An electrician hangs a wall box alone, feeling for two screws he can't see. This part joins the box to one screw.
- Box: flat back of 1 mm sheet steel, painted after assembly. Take the point on the top rear edge straight below each screw as datum.
- Screw: 6 mm shank, head up to 11 mm, its axis about 26 mm above the datum when the box hangs.
- Load: 255 N downward, all on one screw. The centre of mass is 75 mm from the wall, and the box pivots on its lower edge, 346 mm below the screw.
- It may add no more than 3 mm between box and wall, and rise no more than 45 mm above the box.
- Indoor use; 6,000 a year.

The downward load is easy; the tipping load sets the thickness. The screw must pull back 255 × 75/346 = 55 N, which draws the lug off the box's edge and bends it down to the spot welds: over 26 + 12.5 = 38.5 mm with the welds in the middle of the lap. A 35 mm wide, 2 mm thick strip sees 91 MPa there, while soft DC01 may yield at about 140 MPa. In 1.5 mm it would see 162 MPa, 16% over that yield.

So the lug is 2 mm thick, which still keeps within the 3 mm behind the box.

The keyhole has a 12 mm eye that passes the head and an 8 mm slot above it that finds the shank easily. The slot ends 29 mm above the box, with 8 mm of steel over it. Below the edge, 25 mm of lug lies against the back for spot welds.

It is flat with one outline and one opening, so at 6,000 a year it is pierced and blanked on a press. The corners are rounded 1 mm and the top tapers to 25 mm.

CAD program (build123d, mm):

```python
"""Wall lug."""

from build123d import *

LUG_W = 35
LUG_TOP = 25
LUG_H = 37
LUG_T = 2  # the screw's pull bends it down to the spot welds
LUG_LAP = 25
EYE_D, EYE_AT, SLOT_W, SLOT_AT = 12, 16, 8, 25


def both_sides(points):
    """The right half of an outline, followed by its mirror image."""
    return [*points, *[(-x, y) for x, y in reversed(points)]]


def outline(points):
    """A face within corners given either way round."""
    with BuildSketch() as face:
        with BuildLine():
            Polyline(*points, close=True)
        make_face()
    return face.sketch


with BuildPart() as lug:
    with BuildSketch() as blank:
        add(outline(both_sides([(LUG_W / 2, -LUG_LAP), (LUG_W / 2, EYE_AT), (LUG_TOP / 2, LUG_H)])))
        fillet(blank.vertices(), 1)
        with Locations((0, EYE_AT)):
            Circle(EYE_D / 2, mode=Mode.SUBTRACT)
        SlotCenterPoint((0, (EYE_AT + SLOT_AT) / 2), (0, SLOT_AT), SLOT_W, mode=Mode.SUBTRACT)
    extrude(amount=LUG_T)

result = lug.part
```
